An actuator needs a body that guides its sliding nut and stops it from turning. Datum: screw axis and rear face.

- The sliding group is 42 mm long, moves 106 mm, and has a 2 mm buffer at each end. Its guide ring is 35.92 mm across once fitted.
- A 10 mm wide key on this group reaches 21.3 mm from the axis and resists up to 5.7 N m.
- End caps have 35.95 mm spigots, 2 mm deep at the rear and 3 mm at the front, and M5 screws on a 35 mm square.
- A magnet in the key must be read from outside. Sensor screws are M3, 9 mm to one side of the key at 29 and 141 mm, and 9 mm to the other at 30 and 140 mm.
- A 42 mm motor lies parallel, 46 mm away, opposite the key.
- Trapped air must escape.
- 900 a year.

Length follows from the sliding group: 42 + 106 + 4 of buffers + 5 of spigots = 157 mm. The section is constant and the yearly need is about 140 m, so a dedicated 6063 extrusion pays. It brings the key groove and four screw channels with it. Aluminium also lets the magnet's field through.

I bore the inside to 36.03 mm in one pass, so guide ring and both spigots share one axis, then hard-anodise it 0.03 mm thick. Half of that layer grows inward all round, which brings the bore to 36 mm. The groove is 10.3 mm wide and leaves 3.3 mm of wall between key and sensors.

The outside is 48 x 46 mm. The motor side stands 23 mm from the axis, 2 mm clear of the motor. The M3 holes are drilled 7.5 mm deep, which leaves just over 1 mm above the bore. A 2 mm hole vents the groove.

CAD program (CadQuery, mm):

```python
"""Barrel. The screw axis is z, the rear face lies at z = 14, and the key's groove is on the -x side."""

import cadquery as cq

PITCH = {3: 0.5, 4: 0.7, 5: 0.8, 6: 1.0, 8: 1.25}
CORE = {3: 2.5, 4: 3.3, 5: 4.2, 6: 5.0, 8: 6.8}
LEAD_IN = 0.5
SHORTEST, LONGEST = 208, 308  # the limit switches open here
OVERRUN = 3
HOUSING_FRONT = 14
TIE = 17.5
TIE_THREAD = 17
TIE_BOLTS = [(a * TIE, b * TIE) for a in (-1, 1) for b in (-1, 1)]
BARREL_HALF, BARREL_SIDE, BARREL_R, BARREL_BORE = 23, 25, 5, 36
SPIGOT_L = 3
CAP_SPIGOT_L = 2
GROOVE_W, GROOVE_TO, BREATHER_D, BREATHER_Z = 10.3, 21.7, 2, 24
BUFFER_T = 2
NUT_L = 32
COLLAR_L = 10
ROD_L = SHORTEST - OVERRUN - NUT_L - BUFFER_T - CAP_SPIGOT_L - HOUSING_FRONT  # push rod on the nut, from its rear face to the centre of the eye at its front end
BARREL_END = LONGEST + OVERRUN - ROD_L + COLLAR_L + BUFFER_T + SPIGOT_L
MAGNET_Z = -4
MAGNET_ENDS = [length - ROD_L + MAGNET_Z for length in (SHORTEST, LONGEST)]
SENSOR_Y = 9
SENSOR_Z = sum(MAGNET_ENDS) / 2
SENSOR_L = 124
SENSOR_THREAD = 6
SENSOR_BOLTS = [(SENSOR_Y, SENSOR_Z + s * (SENSOR_L / 2 - 6)) for s in (-1, 1)]
SWITCH_REACH = 5  # a reed opens with the magnet this far short of its middle, and stays open up to the buffer
SWITCH_BOLTS = [(-SENSOR_Y, z + s * SWITCH_REACH) for z, s in zip(MAGNET_ENDS, (-1, 1))]


def core_depth(m, depth):
    return depth + 3 * PITCH[m]


def side_holes(spots, d, depth):
    """Cutters for holes sunk into the -x side, at (y, z)."""
    return cq.Workplane("YZ", origin=(-BARREL_SIDE, 0, 0)).pushPoints(spots).circle(d / 2).extrude(depth)


BARREL_L = BARREL_END - HOUSING_FRONT

# bored block, with a lead-in at both ends of the bore
barrel = (
    cq.Workplane("XY", origin=((BARREL_HALF - BARREL_SIDE) / 2, 0, HOUSING_FRONT))
    .box(BARREL_HALF + BARREL_SIDE, 2 * BARREL_HALF, BARREL_L, centered=(True, True, False))
    .edges("|Z")
    .fillet(BARREL_R)
    .faces(">Z")
    .workplane(origin=(0, 0, BARREL_END))
    .hole(BARREL_BORE)
    .edges(cq.selectors.RadiusNthSelector(-1))
    .chamfer(LEAD_IN)
)

# the key's groove
groove = (
    cq.Workplane("XY", origin=(-GROOVE_TO, 0, HOUSING_FRONT))
    .box(GROOVE_TO, GROOVE_W, BARREL_L, centered=(False, True, False))
    .edges("|Z")
    .fillet(LEAD_IN)
)
barrel = barrel.cut(groove)

# tie bolts: core holes right through, threads from both ends
barrel = (
    barrel.faces(">Z")
    .workplane(origin=(0, 0, BARREL_END))
    .pushPoints(TIE_BOLTS)
    .hole(CORE[5])
    .pushPoints(TIE_BOLTS)
    .hole(5, TIE_THREAD)
    .faces("<Z")
    .workplane(origin=(0, 0, HOUSING_FRONT))
    .pushPoints(TIE_BOLTS)
    .hole(5, TIE_THREAD)
)

# blind threads for the sensors and switches, drilled three pitches deeper
side_bolts = SENSOR_BOLTS + SWITCH_BOLTS
result = (
    barrel.cut(side_holes(side_bolts, 3, SENSOR_THREAD))
    .cut(side_holes(side_bolts, CORE[3], core_depth(3, SENSOR_THREAD)))
    .cut(side_holes([(0, BREATHER_Z)], BREATHER_D, BARREL_SIDE))  # lets out the air that the rod displaces
)
```
